Two M6 rods have to become one: the piston rod of a 16 mm air cylinder above, and the push rod that drives a robot's screwdriver below.

Measure from the piston rod's lower end with the piston drawn in. Its thread runs 16 mm up from there, and the cylinder's nose begins at 21 mm. The push rod comes up to meet it end to end. At 16 mm below the datum, this part must also give a flat face to a compression spring, 12 mm outside and 9.6 mm inside, and to a stop sleeve within it, 8 mm outside.

It pushes with 100 N and pulls with 86 N, once for each screw. The joint must not work loose, and the fitter sets it with spanners. 200 a year, indoors.

A round bar tapped M6 right through does all of it, turned from stainless 303, which needs no plating indoors.

The lower face lies 16 mm below the datum, so the push rod has 16 mm of thread. Upward it takes 11 mm of the piston rod, nearly two diameters. That leaves 5 mm of the 16 mm thread free for a thin lock nut, well short of the cylinder's nose. The whole is 27 mm long. Because the thread runs through, the two rods can be jammed against each other inside.

The outside is 13 mm. After the 0.4 mm chamfer, the lower face is still 12.2 mm across and carries the whole 12 mm spring, with the sleeve's ring inside it.

Two flats, 11 mm apart, run over the top 8 mm, clear of the spring, so a spanner can hold the coupler while the lock nut is tightened.

The part in CadQuery (millimetres):

```python
"""Rod coupler. z runs up from its lower face, 16 mm below the piston rod's end.

COUPLER_Z gives the heights of its two ends in the robot's head; only their difference counts here.
"""

import cadquery as cq

LEAD_IN = 0.4

COUPLER_D, COUPLER_Z, COUPLER_FLATS = 13, (205, 232), (11, 8)
PUSH_ROD_D = 6

length = COUPLER_Z[1] - COUPLER_Z[0]
across_flats, flats_length = COUPLER_FLATS

coupler = (
    cq.Workplane("XY")
    .circle(COUPLER_D / 2)
    .extrude(length)
    .edges("%CIRCLE")
    .chamfer(LEAD_IN)
    .faces(">Z")
    .workplane()
    .hole(PUSH_ROD_D)
)

spanner_flats = (
    cq.Workplane("XY", origin=(0, 0, length - flats_length))
    .rarray(1, 1.5 * across_flats, 1, 2)
    .rect(2 * across_flats, across_flats / 2)
    .extrude(flats_length)
)

result = coupler.cut(spanner_flats)
```
